A pile of stator discs in a vacuum pump is closed at the top by one ring, which passes the casing's 12 kN clamping force into the last disc. Heights count from that disc's underside. Its rim, in two halves, is 2.2 mm thick and 119.9 mm across, with a 0.25 mm chamfer on top, and sits on a 119.9 mm spigot reaching 1.2 mm down. The casing has a 123 mm bore and a flat shoulder that can be placed anywhere from 3 to 5 mm up; its corner is filled by a bevel that starts 1.6 mm below the shoulder and comes in to 121 mm diameter. Rotor tips turn on 115 mm. The height of the pile varies from pump to pump, and this ring must take up the difference. One per pump, 1,000 a year.

This is the one ring that gets fitted to its pump, so its top is a plain face that a lathe can skim. I turn it from 6061-T6 tube, the skirt and the step in the same chucking.

The skirt is 120 mm inside and reaches 1.05 mm down, so it holds the two disc halves together and centres on the spigot without touching its foot. The step bears on the rim at 2.2 mm. Above it the lip finishes 1.2 mm high on a nominal pile, which puts the shoulder at 3.4 mm. A ring turned to just that height could be faced for a tall pile, but would have nothing to spare for a low one. So I turn it 0.5 mm higher, to 3.9 mm, and each ring is then faced to its own pile, down to 2.9 mm at the least. That takes up 0.5 mm either way.

The outer top edge is bevelled from 122.8 to 120.6 mm over 1.6 mm, so it clears the casing's filled corner and only the flat face carries. The bevel's lower edge has only 0.1 mm of room, so a bevel placed for the nominal 3.4 mm would meet the casing's corner once the ring was faced more than 0.16 mm below that. I place it for the lowest ring instead, from 1.3 to 2.9 mm up, with a straight collar of 120.6 mm above it. Facing shortens only the collar, and the bevel needs no second cut. This leaves 0.64 mm of metal between the bevel and the corner of the step, which only has to hold the skirt: the clamping force passes inside it. The step on the rim is the smaller face: π(59.7² − 58.1²) = 592 mm², or 20 MPa under 12 kN. The bore is 116.2 mm, 0.6 mm clear of the tips.

The part in CadQuery (millimetres):

```python
"""Top ring."""

import cadquery as cq

ROWS = {"Lower": (1.1, 17, 47, 84), "Middle": (1.5, 22, 38, 72), "Upper": (2.2, 35, 24, 60)}
SHROUD_R = 58.1
RIM_R = 60
PILE_R = 61.5
NEST_H, SKIRT_GAP, SKIRT_LEAD, PILE_PLAY = 1.2, 0.15, 0.3, 0.1  # each spacer's skirt sits over a spigot of the piece below
TOP_LIP, TOP_BEVEL = 1.2, (1, 1.6)          # the top ring is faced to suit the measured pile
FACING = 0.5                                # stock above the nominal top, and how far below it the ring may be faced
TOP_RING_H = ROWS["Upper"][0] + TOP_LIP
SKIRT_Z = SKIRT_GAP - NEST_H
SPACER_R = PILE_R - PILE_PLAY
LOWEST_TOP = TOP_RING_H - FACING            # the bevel is placed for this, so that it clears the casing at any height
COLLAR_R = SPACER_R - PILE_PLAY - TOP_BEVEL[0]
TOP_RING_BEVEL = [(COLLAR_R, LOWEST_TOP), (SPACER_R, LOWEST_TOP - TOP_BEVEL[1])]


def skirt(kind):
    """It drops over a stator's halves and the spigot under them, and its step grips their rim."""
    height = ROWS[kind][0]
    return [(RIM_R + SKIRT_LEAD, SKIRT_Z), (RIM_R, SKIRT_Z + SKIRT_LEAD), (RIM_R, height), (SHROUD_R, height)]


profile = [*skirt("Upper"), (SHROUD_R, TOP_RING_H + FACING), (COLLAR_R, TOP_RING_H + FACING), *TOP_RING_BEVEL, (SPACER_R, SKIRT_Z)]

result = cq.Workplane("XZ").polyline(profile).close().revolve(360, (0, 0, 0), (0, 1, 0))
```
